- Holds a standard hobby servo by its ears at two joints of a desktop arm: upright on a base, and lying between the legs of a fork.
- Datum: middle of the servo's length (x) and width (y); z = 0 is the face toward the base or the fork's bearing leg.
- Servo: body 40.7 x 19.7 mm; ears 54.5 mm long, undersides 28 mm above its bottom, holes 49.5 x 10 mm apart; shaft at x = -10.2; horn face 45.4 mm above its bottom.
- Base: two M3 screws at x = 3.2 and 17.2, y = 0, heads 2.4 mm high under the servo.
- Fork: legs 52 mm apart inside; an M3 axle at z = 0 in line with the shaft.
- Next link: flat face 14.8 mm from the servo's middle plane, four M3 on a 14 mm circle centred at x = 10.2, z = 24.9, screw heads inside.
- Load: 0.55 N m, and 1.08 N m at servo stall.
- 40,000 a year, indoors.

One folded piece can do both jobs if its holes are symmetrical about the servo's middle. Hole crosses at x = ±10.2 in the flange give the axle a hole opposite the shaft and the base its two screws.

The piece is stamped from 2 mm 5052-H32: a back plate, a flange below and two tabs for the ears. The tabs' tops are at z = 33, which lifts the servo 3 mm off the flange and clears the 2.4 mm screw heads. Servo and cradle then measure 50.4 mm, so 1.6 mm is left in the fork for sliding the servo in.

The back plate stands 2.95 mm off the servo's side, again for screw heads. It rises to 37 mm between the tabs, so that the upper holes of the link's pattern keep 3.5 mm of edge. Slots 2 mm wide free the tabs' bends from it.

The tabs are 41.2 mm apart for the 40.7 mm body. Their 4 mm holes let the servo line up with the axle before it's tightened.

The model, in build123d:

```python
"""Servo cradle. Bay for a standard 40 x 20 servo; the origin is under the middle of the servo."""

from build123d import *

SHEET = 2
BEND_R = 2  # one thickness inside, the least for 5052-H32
BEND_OUT = BEND_R + SHEET
CORNER_R = 3
NOTCH_R = 1
CENTRE_D = 8  # hole group of the 25T disc horn: centre hole and four M3 on a 14 circle
HOLE_D = 3.2
HOLE_CIRCLE = 7
CROSS = [(HOLE_CIRCLE, 0), (0, HOLE_CIRCLE), (-HOLE_CIRCLE, 0), (0, -HOLE_CIRCLE)]
SHAFT_OFFSET = 10.2  # shaft to the middle of the case
EAR_PITCH, EAR_GAUGE = 49.5, 10
CRADLE_L, CRADLE_H, CRADLE_D = 58, 37, 25.5
CRADLE_BACK = 14.8  # servo's middle plane to the outside of the back plate, with room for screw heads and a spanner inside
CRADLE_FRONT = CRADLE_BACK - CRADLE_D
FLANGE_L = 42
WING_Z = 8.5
TAB_Z, TAB_GAP = 33, 41.2
RELIEF_W, RELIEF_Z = 2, 28
CROWN_L = TAB_GAP - 2 * RELIEF_W
GROUP_Z = 24.9
WING_PITCH, WING_HOLE_Z = 48.5, 24.4
CRADLE_GROUPS = [(-SHAFT_OFFSET, GROUP_Z), (SHAFT_OFFSET, GROUP_Z), (0, GROUP_Z - SHAFT_OFFSET)]
TAB_HOLE_D = 4
TAB_HOLES = [(x, y) for x in (-EAR_PITCH / 2, EAR_PITCH / 2) for y in (-EAR_GAUGE / 2, EAR_GAUGE / 2)]
WING_HOLES = [(x, z) for x in (-WING_PITCH / 2, WING_PITCH / 2) for z in (WING_HOLE_Z, WING_HOLE_Z - EAR_GAUGE)]
FLANGE_HOLES = [(x + u, v) for x in (-SHAFT_OFFSET, SHAFT_OFFSET) for u, v in [(0, 0), *CROSS]]  # two crosses of five


def group_holes(x=0, y=0):
    """The five holes of a horn's hole group, as (x, y, diameter)."""
    return [(x, y, CENTRE_D), *((x + u, y + v, HOLE_D) for u, v in CROSS)]


def hole_sketch(holes, plane=Plane.XY):
    with BuildSketch(plane) as sketch:
        for x, y, d in holes:
            with Locations((x, y)):
                Circle(d / 2)
    return sketch.sketch


def outline(corners, plane=Plane.XY):
    """A polygon through corners (x, y) or (x, y, radius), anticlockwise."""
    with BuildSketch(plane) as sketch:
        Polygon(*[c[:2] for c in corners], align=None)
        for x, y, radius in (c for c in corners if len(c) == 3):
            fillet(sketch.vertices().sort_by_distance((x, y, 0))[0], radius)
    return sketch.sketch


CRADLE_BACK_HOLES = [h for x, z in CRADLE_GROUPS for h in group_holes(x, z)] + [(x, z, TAB_HOLE_D) for x, z in WING_HOLES]

back, inner, front, tab_root = CRADLE_BACK, CRADLE_BACK - SHEET, CRADLE_FRONT, TAB_Z - BEND_OUT
half = [(FLANGE_L / 2, BEND_OUT), (FLANGE_L / 2, WING_Z, NOTCH_R), (CRADLE_L / 2, WING_Z, CORNER_R), (CRADLE_L / 2, tab_root), (TAB_GAP / 2, tab_root),
        (TAB_GAP / 2, RELIEF_Z), (CROWN_L / 2, RELIEF_Z), (CROWN_L / 2, CRADLE_H, CORNER_R)]
back_plane = Plane.XZ.offset(-back)
plate = outline(half + [(-x, *rest) for x, *rest in half[::-1]], back_plane)
flange = outline([(front, 0), (back, 0, BEND_OUT), (back, WING_Z - SHEET), (inner, WING_Z - SHEET), (inner, SHEET, BEND_R), (front, SHEET)], Plane.YZ)
tab = outline([(front, TAB_Z), (front, TAB_Z - SHEET), (inner, TAB_Z - SHEET, BEND_R), (inner, RELIEF_Z), (back, RELIEF_Z), (back, TAB_Z, BEND_OUT)], Plane.YZ.offset(TAB_GAP / 2))
back_holes = hole_sketch(CRADLE_BACK_HOLES, back_plane)
flange_holes = hole_sketch([(x, y, HOLE_D) for x, y in FLANGE_HOLES])
tab_holes = hole_sketch([(x, y, TAB_HOLE_D) for x, y in TAB_HOLES], Plane.XY.offset(TAB_Z))
with BuildPart() as cradle:
    extrude(plate, SHEET, dir=(0, -1, 0))
    extrude(flange, FLANGE_L / 2, both=True)
    right_tab = extrude(tab, (CRADLE_L - TAB_GAP) / 2, dir=(1, 0, 0))
    mirror(right_tab, Plane.YZ)
    fillet(cradle.edges().filter_by(Axis.Z).group_by(Axis.Y)[0], CORNER_R)
    extrude(back_holes, SHEET, dir=(0, -1, 0), mode=Mode.SUBTRACT)
    extrude(flange_holes, SHEET, dir=(0, 0, 1), mode=Mode.SUBTRACT)
    extrude(tab_holes, SHEET, dir=(0, 0, -1), mode=Mode.SUBTRACT)

result = cradle.part
```
